Guard for the water intake of a small jet thruster, to keep weed and stones from the impeller.
- Intake: a bare aluminium tube of 86 outside and 80.5 inside, cut at 40 degrees to its axis so that it opens down and forward. Datum: the cut's lowest edge.
- 66 ahead of that edge the tube ends square, leaving a half-moon opening from 12 above the axis upward.
- That end lies in a hollow of the hull, radius 45 round the same axis, which closes 5 further ahead.
- Fixing: an M3 thread on each side of the tube, at axis height, 29.5 ahead of the datum.
- Nothing thicker than 10 may pass anywhere.
- The impeller's passage is 2,600 mm²; the guard should not be tighter.
- Knocks from driftwood; fresh and brackish water.
- 300 a year.

Two openings need closing, the slanted mouth and the half-moon above it. One sheet does both: a flat grid over the cut, then a hood bent 50 degrees up over the square end. The hood's radius is 41.5 mm, so it clears the hollow by at most 3.5 mm and leaves no gap that debris could use.

I laser-cut it from 1.21 mm stainless 316, which needs no tool and no coating in brackish water. The aluminium tube would corrode where stainless touches it, so sheet and screws go on with an insulating paste. The openings are 7 mm square with 2 mm bars. There are 58, some cut narrower at the rim, and together they give about 2,790 mm², just over the impeller's passage. Wider bars would choke it.

Two tabs, 10 mm wide, are bent square along the outside of the tube and take the M3 screws in 3.4 mm holes. The screws lie across the tube, so the flow and driftwood don't pull on them directly.

The model, in CadQuery:

```python
"""Grille.

The origin is where the tube's axis meets the cut, 51.2 ahead of the brief's datum and 43 above it.
x runs across the tube, y up along the cut, and z out of the mouth. Once fitted, the sheet stands 0.15 off the cut.
"""

import math
import cadquery as cq

SIDES = (1, -1)  # port, starboard
CLEAR = {3: 3.4, 4: 4.5, 5: 5.5, 6: 6.6}  # ISO 273 medium
POD_R = 43
DUCT_D = 81.5
INTAKE_END, INTAKE_CHIN, INTAKE_RAKE = 207, 141, 40
GRILLE_THICK, GRILLE_PITCH, GRILLE_BAR, GRILLE_TAB, GRILLE_SCREW_UP, GRILLE_LIFT, GRILLE_ROWS, HOOD_R = 1.21, 9, 2, (10, 19), 14, 0.15, 8, 41.5


def tan(degrees):
    return math.tan(math.radians(degrees))


def sin(degrees):
    return math.sin(math.radians(degrees))


def cos(degrees):
    return math.cos(math.radians(degrees))


INTAKE_FACE_Z = INTAKE_CHIN + POD_R / tan(INTAKE_RAKE)
GRILLE_TAB_Y, GRILLE_HALF = -GRILLE_SCREW_UP / tan(INTAKE_RAKE), POD_R - GRILLE_THICK
HOOD_BEND = 90 - INTAKE_RAKE  # the hood shuts the intake's square end inside the hull's pocket
GRILLE_TOP = (INTAKE_END - INTAKE_FACE_Z) / cos(INTAKE_RAKE) + (GRILLE_LIFT - GRILLE_THICK) * tan(HOOD_BEND / 2)
HOOD_FOOT = (GRILLE_TOP + GRILLE_THICK * tan(HOOD_BEND / 2)) * sin(INTAKE_RAKE) + GRILLE_THICK * tan(HOOD_BEND / 2) - GRILLE_LIFT * cos(INTAKE_RAKE)  # over the pod's axis
HOOD_HALF = math.sqrt(HOOD_R**2 - HOOD_FOOT**2)


def hood_face(plane):
    """The outline of the hood, its straight edge on the plane's x axis."""
    return cq.Workplane(plane).moveTo(-HOOD_HALF, 0).threePointArc((0, HOOD_R - HOOD_FOOT), (HOOD_HALF, 0)).close()


def grille_plate():
    """The flat part of the grille: the intake's slanted mouth with a grid of openings."""
    bore, opening = DUCT_D / 2 - 0.5, GRILLE_PITCH - GRILLE_BAR
    blank = (
        cq.Workplane("XY")
        .center(0, GRILLE_TOP - DUCT_D)
        .rect(2 * GRILLE_HALF - 1, 2 * DUCT_D)
        .extrude(GRILLE_THICK)
        .edges("|Z")
        .fillet(1)
    )
    mouth = cq.Workplane("XY").ellipse(POD_R, POD_R / sin(INTAKE_RAKE)).extrude(GRILLE_THICK)
    openings = cq.Workplane("XY")
    for row in range(GRILLE_ROWS):
        y = GRILLE_TOP - 5 - opening - row * GRILLE_PITCH
        reach = min(math.sqrt(bore**2 - (y * sin(INTAKE_RAKE)) ** 2), GRILLE_HALF - 4)
        for x in range(GRILLE_BAR // 2, int(reach) - 2, GRILLE_PITCH):
            width = min(opening, int(reach) - x)
            openings = openings.pushPoints([(side * (x + width / 2), y + opening / 2) for side in SIDES]).rect(width, opening)
    return mouth.intersect(blank).cut(openings.extrude(GRILLE_THICK))


def make_grille():
    inner, outer, foot, t = POD_R, POD_R + GRILLE_THICK, -GRILLE_TAB[1], GRILLE_THICK
    tab = (
        cq.Workplane("XZ", origin=(0, GRILLE_TAB_Y, 0))
        .moveTo(GRILLE_HALF - 2, 0)
        .lineTo(inner - t, 0)
        .tangentArcPoint((inner, -t), relative=False)
        .lineTo(inner, foot)
        .lineTo(outer, foot)
        .lineTo(outer, -t)
        .tangentArcPoint((outer - 2 * t, t), relative=False)
        .lineTo(GRILLE_HALF - 2, t)
        .close()
        .extrude(GRILLE_TAB[0] / 2, both=True)
    )
    bend = (
        cq.Workplane("XZ", origin=(0, GRILLE_TOP, 0))
        .center(0, 0)
        .polyline([(-HOOD_HALF, 0), (HOOD_HALF, 0), (HOOD_HALF, t), (-HOOD_HALF, t)])
        .close()
        .revolve(HOOD_BEND, (0, -t), (-1, -t))
    )
    hood_plane = cq.Plane(
        origin=(0, GRILLE_TOP + t * sin(HOOD_BEND), t * cos(HOOD_BEND) - t),
        xDir=(1, 0, 0),
        normal=(0, sin(HOOD_BEND), cos(HOOD_BEND)),
    )
    hood = hood_face(hood_plane).extrude(t)
    screws = (
        cq.Workplane("YZ", origin=(0, GRILLE_TAB_Y, -GRILLE_SCREW_UP - GRILLE_LIFT))
        .circle(CLEAR[3] / 2)
        .extrude(1.5 * POD_R, both=True)
    )
    return grille_plate().union(tab).union(tab.mirror("YZ")).union(bend).union(hood).cut(screws)


result = make_grille()
```
